- Joins the turning head of a five-axis router to the lower end of its vertical ram.
- Above: a steel flange, 250 mm square, with M12 threads on a 190 square and a 180 bore. Two 8 mm dowels stand 103 to either side of the axis, one of them offset by 30.
- Below: a reducer with a 175 flange and twelve M6 screws on a 158 circle. Its 140 body reaches 40 up into the plate.
- From above, a motor housing enters on the same axis with a 140 spigot, 4 long. It has six M6 screws on 158, midway between the reducer's. It needs 5 of air above the reducer's body.
- A sheet cover, 266 wide inside, stands to the left and right of the plate; it is open in front and behind.
- Load: a 75 kg head, and 300 N sideways 700 below.
- 30 a year, in dust.

Reducer and motor must share one axis, so both sit in a single 140 mm bore through the plate. The thickness follows from what meets inside it: 40 for the reducer, 5 of air and 4 for the spigot make 49 mm.

The plate hangs at the end of the ram, where weight counts. In 6061 it weighs about 6 kg; in steel it would be over 17. The load is modest: 300 N at 0.7 m is 210 N m, or about 0.55 kN on each of two bolts 190 mm from the other pair.

It is milled in two set-ups and anodised. The outline is 248 mm square, inside the cover. The M12 heads are sunk 17 mm from below, outside the reducer's flange. The offset dowel lets the plate fit only one way round.

CAD program (FreeCAD, mm):

```python
"""Head plate, drawn upside down: z = 0 lies against the ram's flange, and z points down to the reducer."""

import math
import FreeCAD as App
import Part
from FreeCAD import Vector

UP = Vector(0, 0, 1)
DOWN = Vector(0, 0, -1)
SIDES = (-1, 1)


def grid(across, along, x=0, y=0):
    return [(x + i * across / 2, y + j * along / 2) for i in SIDES for j in SIDES]


def ring(circle, count, start=0):
    turns = [math.radians(start + 360 * k / count) for k in range(count)]
    return [(circle / 2 * math.cos(t), circle / 2 * math.sin(t)) for t in turns]


PITCH = {3: 0.5, 4: 0.7, 5: 0.8, 6: 1, 8: 1.25, 10: 1.5, 12: 1.75, 16: 2, 24: 3}
CLEAR = {3: 3.4, 4: 4.5, 5: 5.5, 6: 6.6, 8: 9, 10: 11, 12: 13.5, 16: 17.5, 24: 26}
COUNTERBORE = {6: 11, 8: 15, 12: 20}  # DIN 974
LEAD_IN = 0.5
DOWEL = 8
RAM = (250, 250, 6)
RAM_BOLTS = grid(190, 190)
RAM_DOWELS = [(-103, 0), (103, 30)]
MOUNT = 49
HEAD_SINK = 17
WAVE_BODY = 140
WAVE_CIRCLE = 158
WAVE_SCREWS = ring(WAVE_CIRCLE, 12)
HOUSING_SCREWS = ring(WAVE_CIRCLE, 6, 15)


def spots(points, z=0):
    return [Vector(x, y, z) for x, y in points]


def drill(places, d, depth, up=UP):
    return [Part.makeCylinder(d / 2, depth, p, up * -1) for p in places]


def tap_blind(places, thread, depth, up=UP):
    core = round(thread - PITCH[thread], 1)
    return drill(places, thread, depth, up) + drill(places, core, depth + 3 * PITCH[thread], up)


def counterbore(places, thread, sink, depth):
    return drill(places, CLEAR[thread], depth) + drill(places, COUNTERBORE[thread], sink)


def countersink(places, d, bore, up=UP):
    return [Part.makeCone(d / 2, bore / 2, (d - bore) / 2, p, up * -1) for p in places]


def seat_bore(place, d, depth):
    return drill([place], d, depth) + countersink([place], d + 2 * LEAD_IN, d)


def rounded(width, height, radius, z0, z1):
    blank = Part.makeBox(width, height, z1 - z0, Vector(-width / 2, -height / 2, z0))
    corners = [e for e in blank.Edges if e.BoundBox.ZLength > (z1 - z0) / 2]
    return blank.makeFillet(radius, corners)


def reducer_seat():
    """The reducer sits on the face at z = MOUNT, and its motor housing on the face at z = 0."""
    cuts = seat_bore(Vector(0, 0, MOUNT), WAVE_BODY, MOUNT)
    cuts += countersink([Vector(0, 0, 0)], WAVE_BODY + 2 * LEAD_IN, WAVE_BODY, DOWN)
    cuts += tap_blind(spots(WAVE_SCREWS, MOUNT), 6, 14)
    cuts += tap_blind(spots(HOUSING_SCREWS), 6, 14, DOWN)
    return cuts


plate = rounded(RAM[0] - 2, RAM[1] - 2, 2 * RAM[2], 0, MOUNT)
cuts = reducer_seat()
cuts += counterbore(spots(RAM_BOLTS, MOUNT), 12, HEAD_SINK, MOUNT)
cuts += drill(spots(RAM_DOWELS, MOUNT), DOWEL, MOUNT)

result = plate.cut(cuts).removeSplitter()
Part.show(result)
```
